- Four on each table, 3,200 a year: each holds one end of a thin steel sealing strip flat on an end piece.
- Datum: a 2 mm slotted spring pin (2.3 mm across when free) standing in the end piece, which centres the strip and rises 3.5 mm above the surface.
- The strip's end is 12 mm wide and 0.1 mm thick, centred on the pin, with a slot round it. The slot gives no hold lengthwise, so the grip must.
- M2.5 threads on the line across the strip, 10.6 mm to one side of the pin and 8 mm to the other.
- Room: 4 mm each way along the strip; moving parts come close on one side and the end piece stops on the other. A payload plate passes 10 mm above. At the drive end the surface curves up into an arch on the side of the 10.6 mm thread: it starts to rise 12.2 mm from the pin and is 0.12 mm up at 13.2 mm.
- Removed whenever a strip is changed. Dry and dusty.

Only friction holds the strip, so the clamp has to keep pressing after many removals. Spring steel does that. The plate rests on the 0.1 mm strip in the middle, and its two ends are drawn down by the screws beside it, so it stays sprung. At the drive end, the clamp's longer end reaches 13.2 mm from the pin, over the foot of the arch, which is 0.12 mm up there. A flat underside would land on it before it could be drawn down. The arch would then take nearly two thirds of that screw's force (4.6 / 7.2) and the strip only the rest. So the underside of that end has a bevel 1 mm long and 0.2 mm high. The end can then come down by the strip's full 0.1 mm, and still clears the arch by 0.06 mm (0.2 - 0.12, less 0.02 for its tilt). The clamp is fitted with the bevel down; the other way up, it would land on the arch again.

It is a flat bar, 23.8 × 6.5 mm and 1.5 mm thick, laser cut from tempered strip, bevelled under its longer end by grinding, tumbled and blackened. The 6.5 mm width stays 0.75 mm inside the room on both sides. Two 2.9 mm holes match the threads; both lie clear of the 12 mm strip end, so the strip needs no screw holes. A 2.4 mm hole passes the pin. The threads are at unequal distances, so the clamp is turned round for the other side of the table, and one shape serves all four places.

CAD program (CadQuery, mm):

```python
"""Strip clamp."""

import cadquery as cq

CLEAR = {2.5: 2.9, 3: 3.4, 4: 4.5, 5: 5.5}
RAIL_X = 29
CLAMP_IN = 15.8
CLAMP_OUT = 39.6
CLAMP_W = 6.5
CLAMP_T = 1.5
CLAMP_CORNER = 1
CLAMP_BEVEL_L = 1  # under the longer end, which reaches over the foot of the arch
CLAMP_BEVEL_H = 0.2
CLAMP_SCREW_X = (18.4, 37)
STRIP_PIN_CLEAR = 2.4

clamp = (
    cq.Workplane("XY")
    .center((CLAMP_IN + CLAMP_OUT) / 2 - RAIL_X, 0)
    .box(CLAMP_OUT - CLAMP_IN, CLAMP_W, CLAMP_T, centered=(True, True, False))
    .edges("|Z")
    .fillet(CLAMP_CORNER)
    .faces(">Z")
    .workplane(origin=(0, 0, CLAMP_T))
    .pushPoints([(x - RAIL_X, 0) for x in CLAMP_SCREW_X])
    .hole(CLEAR[2.5])
    .faces(">Z")
    .workplane(origin=(0, 0, CLAMP_T))
    .hole(STRIP_PIN_CLEAR)
)

# the bevel; it is fitted downward
bevel = (
    cq.Workplane("XZ", origin=(CLAMP_IN - RAIL_X, 0, 0))
    .polyline([(CLAMP_BEVEL_L, 0), (-CLAMP_BEVEL_L, 2 * CLAMP_BEVEL_H), (-CLAMP_BEVEL_L, 0)])
    .close()
    .extrude(CLAMP_W, both=True)
)

result = clamp.cut(bevel)
```
